- Outer body of the welded frame of a low cart-towing robot, 1,000 long, at most 450 wide. Millimetres; x right, y aft from the middle, z from the floor.
- Deck underside z 260: M5 at x ±209, y −470, −265, −60, 0, 235, 470; M8 eyes at (±209, ±420).
- Steering axis y −405. Its 100 flange, and a 60 square motor with 5 corner radii 90 further aft, enter from below.
- Drive wheels 200 x 50, at y 370, z 100, leave sideways. Covers: M5, 192 x 146 about z 119.
- Battery drawer leaves left, y −44 to 262, z 37 to 251. Slides reach z 104; latches grip the sides above. A 46 wide roller unit at y 109 hangs below the floor and reaches in to x −173 there.
- Tag reader 64 square, y −190, 20 clear of steel; plate M4, 118 x 90.
- Control plates: M4, 94 x 360 about (±140, −280). Skids: M6 at (±192, −430).
- Bending at the drawer: 400 N m.
- 150 a year.

One folded channel gives floor, both walls and deck seats from a single blank, so I laser cut it and bend it from 3 mm S355. It is 446 mm wide and stands from z 25 to 260, with 24 mm lips turned in for the deck's screws.

The drawer opening takes most of the left wall, so I check the right wall alone: 400,000 / (3 × 235² / 6) = 14.5 MPa. Above the slides the opening narrows by 17 mm a side, which leaves a jamb for each latch. Measured over the outside, the opening leaves 260 − 251 = 9 mm of wall at the lip's bend and 37 − 25 = 12 mm at the floor's, too little to bend: on a usual 24 mm die, 3 mm sheet needs about 17 mm. So the blank keeps 20 mm of wall at both bends, and the opening is cut to its full height after bending.

The steering opening is a slot of 120 x 186 mm, set 33 mm aft of the axis so that flange and motor both pass. The motor goes up a few millimetres ahead of its place, because its rear corners would just touch the slot's round end. Hatches of 206 mm let the 200 mm wheels out; at the bottom they run out through the wall's edge, 160 mm wide. The tag window is 64 + 2 × 20 = 104 mm square. Behind the drawer the floor is left open.

CAD program (CadQuery, mm):

```python
"""Tub."""

import cadquery as cq

HALF = 225
TUB_END = 500
CLEAR, DECK = 25, 265
STEER_Y = -405
AXLE_Y = 370
WHEEL_D = 200
CLINCH = {4: (5.4, 7.9, 2), 5: (6.4, 8.7, 2), 6: (8.7, 11, 4)}  # shank, body, height
WELD_NUT = {5: (7, 10, 4), 6: (8, 11, 5), 8: (10.5, 14, 6.5)}  # DIN 929: hole, flats, height
STANDOFF = {3: 4.2, 4: 7.1}
T = 3
TUB_HALF = 223
LIP = 24
DECK_T = 5
INNER, FLOOR, TUB_TOP = TUB_HALF - T, CLEAR + T, DECK - DECK_T
BAY_FRONT, BAY_REAR, SILL, LINTEL = -44, 262, 37, 251  # the battery bay and its door opening
JAMB, JAMB_LOW = 17, 104  # above the slides the opening leaves a jamb for each latch
STEER_WELL = (120, 186, STEER_Y + 33)  # floor opening: width, length, middle
AXLE_WELL = 420  # the floor is open from the battery bay to the tail
HATCH_D, HATCH_FOOT = WHEEL_D + 6, 160  # each drive wheel comes off through the side wall
WHEEL_COVER_Z = 119
WHEEL_COVER_HOLES = (192, 146)
DECK_SCREW_X = 209
FRONT_DECK_ROWS, REAR_DECK_ROWS = (-470, -265, -60), (0, 235, 470)
LIFTING_Y = 420  # four M8 threads for eye bolts, plugged flush with the deck
SKID_AT = (192, -430)
BAY_Y = (BAY_FRONT + BAY_REAR) / 2
SUPPORT_NOTCH = (56, -168)  # in the tub's sill and floor: width, inner end
SIDE_PLATE_AT = (140, -280)
SIDE_PLATE_HOLES = (94, 360)
TAG_Y = -190
TAG_WINDOW = 104
TAG_PLATE_HOLES = (118, 90)


def both(*spots):
    """Each spot on the left and on the right."""
    return [(side * x, *rest) for x, *rest in spots for side in (-1, 1)]


def grid(width, length, x=0, y=0):
    return [(u, v) for v in span(length, y) for u in span(width, x)]


def outline(half):
    """A symmetric outline from its right half."""
    return [*half, *[(-x, y) for x, y in reversed(half)]]


def holes(spots, d, top):
    """Cutters for holes down through the sheet whose upper face is at top."""
    return cq.Workplane("XY", origin=(0, 0, top)).pushPoints(spots).circle(d / 2).extrude(-T)


def block(xs, ys, zs, radius=0):
    """A box between two x, y and z, with rounded upright edges."""
    body = cq.Workplane("XY", origin=(xs[0], ys[0], zs[0])).box(
        xs[1] - xs[0], ys[1] - ys[0], zs[1] - zs[0], centered=False
    )
    return body.edges("|Z").fillet(radius) if radius else body


def span(size, middle=0):
    return middle - size / 2, middle + size / 2


DECK_SPOTS = both(*[(DECK_SCREW_X, y) for y in FRONT_DECK_ROWS + REAR_DECK_ROWS])
SKID_SPOTS = both(SKID_AT)
LIFTING_SPOTS = grid(2 * DECK_SCREW_X, 2 * LIFTING_Y)
COVER_SPOTS = grid(*WHEEL_COVER_HOLES, AXLE_Y, WHEEL_COVER_Z)
PLATE_SPOTS = [spot for x, y in both(SIDE_PLATE_AT) for spot in grid(*SIDE_PLATE_HOLES, x, y)]
TAG_PLATE_SPOTS = grid(*TAG_PLATE_HOLES, 0, TAG_Y)

bay, jamb = (BAY_REAR - BAY_FRONT) / 2, (BAY_REAR - BAY_FRONT) / 2 - JAMB
ends = (-TUB_END, TUB_END)

# bent sheet, open between the lips
inside = block(span(2 * INNER), ends, (FLOOR, TUB_TOP - T)).edges("|Y").fillet(T)
tub = (
    block(span(2 * TUB_HALF), ends, (CLEAR, TUB_TOP))
    .edges("|Y")
    .fillet(2 * T)
    .cut(inside)
    .cut(block(span(2 * (TUB_HALF - LIP)), ends, (TUB_TOP - 2 * T, TUB_TOP)))
)

# battery door and support notch
door = (
    cq.Workplane("YZ", origin=(-TUB_HALF, BAY_Y, 0))
    .polyline(outline([(bay, SILL), (bay, JAMB_LOW), (jamb, JAMB_LOW), (jamb, LINTEL)]))
    .close()
    .extrude(T)
    .edges("|X")
    .fillet(3)
)
tub = tub.cut(door).cut(
    block((-HALF - 10, SUPPORT_NOTCH[1]), span(SUPPORT_NOTCH[0], BAY_Y), (CLEAR, SILL + T), 5)
)

# steering and axle wells
steer_well = (
    cq.Workplane("XY", origin=(0, STEER_WELL[2], CLEAR))
    .slot2D(STEER_WELL[1], STEER_WELL[0], 90)
    .extrude(T)
)
tub = (
    tub.cut(steer_well)
    .cut(block(span(AXLE_WELL), (BAY_REAR + T + 2, TUB_END), (CLEAR, FLOOR), 5))
    .cut(block(span(2 * TUB_HALF), (AXLE_Y, TUB_END), (CLEAR, FLOOR + T)))
)
for x in span(TUB_HALF + INNER):
    tub = tub.union(block(span(T, x), (AXLE_Y, TUB_END), (CLEAR, FLOOR + T)))

# wheel hatches and their cover screws
side = cq.Workplane("YZ", origin=(-TUB_HALF, 0, 0))
tub = (
    tub.cut(side.pushPoints([(AXLE_Y, WHEEL_D / 2)]).circle(HATCH_D / 2).extrude(2 * TUB_HALF))
    .cut(block(span(2 * TUB_HALF), span(HATCH_FOOT, AXLE_Y), (CLEAR, WHEEL_D / 2)))
    .cut(side.pushPoints(COVER_SPOTS).circle(CLINCH[5][0] / 2).extrude(2 * TUB_HALF))
)

# tag window, floor holes and lip holes
tub = (
    tub.cut(block(span(TAG_WINDOW), span(TAG_WINDOW, TAG_Y), (CLEAR, FLOOR), 10))
    .cut(holes(TAG_PLATE_SPOTS, CLINCH[4][0], FLOOR))
    .cut(holes(PLATE_SPOTS, STANDOFF[4], FLOOR))
    .cut(holes(SKID_SPOTS, WELD_NUT[6][0], FLOOR))
    .cut(holes(DECK_SPOTS, WELD_NUT[5][0], TUB_TOP))
    .cut(holes(LIFTING_SPOTS, WELD_NUT[8][0], TUB_TOP))
)

result = tub
```
